Where the ball screw of an exoskeleton's knee actuator leaves its housing, it needs a guide that also keeps dust out. The screw is 12 mm in diameter with grooves every 4 mm; it slides at up to 223 mm/s without turning, and only light side loads reach this point. The housing's end wall is 3 mm thick with a 16 mm hole, and a spinning part begins 0.5 mm behind it. Outside, the eye on the screw's end comes to 2 mm from the wall when the actuator is fully shut. Twenty a year are needed, for dry indoor use without regular greasing.

There is no room behind the wall, so the bush goes in from outside. A 20 mm flange, 2 mm thick, rests on the housing, and a 15.96 mm body fills the hole and ends flush with the wall's inner face. Retaining compound holds it, as the load is light.

The bore is 12.2 mm, 0.1 mm clear all round, close enough to guide the screw but not to wipe it. With 5 mm of length it always spans more than one groove, so the screw can't catch on its edge. Phosphor bronze runs against hardened steel with little grease, and the piece is turned from rod.

A plain bore doesn't keep dust out: the screw's grooves, about 1.2 mm deep, run through it as an open channel. So a recess inside the bore, 14 mm in diameter and 1.5 mm wide, holds a ring of soft felt, 1.5 mm thick with a 9.5 mm hole. The screw measures 9.6 mm across the bottom of its grooves, so the felt fills them. At full speed it may not spring back to the bottom of every groove, but it does as the screw slows down.

The felt lies inside, where the eye can't press on it when the actuator is shut and the sliding screw can't pull it out. Behind it, 0.7 mm of bronze keeps it off the spinning part. In front of it the bore is 2.8 mm long, or 2.5 mm without its chamfer, still longer than the 2.4 mm width of a groove, so the screw stays guided on every side. The ring is lightly oiled and pushed in through the bore once the retaining compound has set.

The model, in CadQuery:

```python
"""Screw bush."""

import cadquery as cq

CASE_FLOOR = 3
SCREW_D = 12
GUIDE_D = 16

FELT_D, FELT_START, FELT_END = 14, 0.8, 2.3  # recess for a felt ring 14 x 9.5 x 1.5

# guides the screw; the felt ring in its bore wipes it
bore = SCREW_D + 0.2
bush = (
    cq.Workplane("XZ")
    .polyline([
        (bore / 2, -2),
        (20 / 2, -2),
        (20 / 2, 0),
        ((GUIDE_D - 0.04) / 2, 0),
        ((GUIDE_D - 0.04) / 2, CASE_FLOOR),
        (bore / 2, CASE_FLOOR),
        (bore / 2, FELT_END),
        (FELT_D / 2, FELT_END),
        (FELT_D / 2, FELT_START),
        (bore / 2, FELT_START),
    ])
    .close()
    .revolve(360, (0, 0), (0, 1))
    .faces("<Z or >Z")
    .edges()
    .chamfer(0.3)
)

result = bush
```
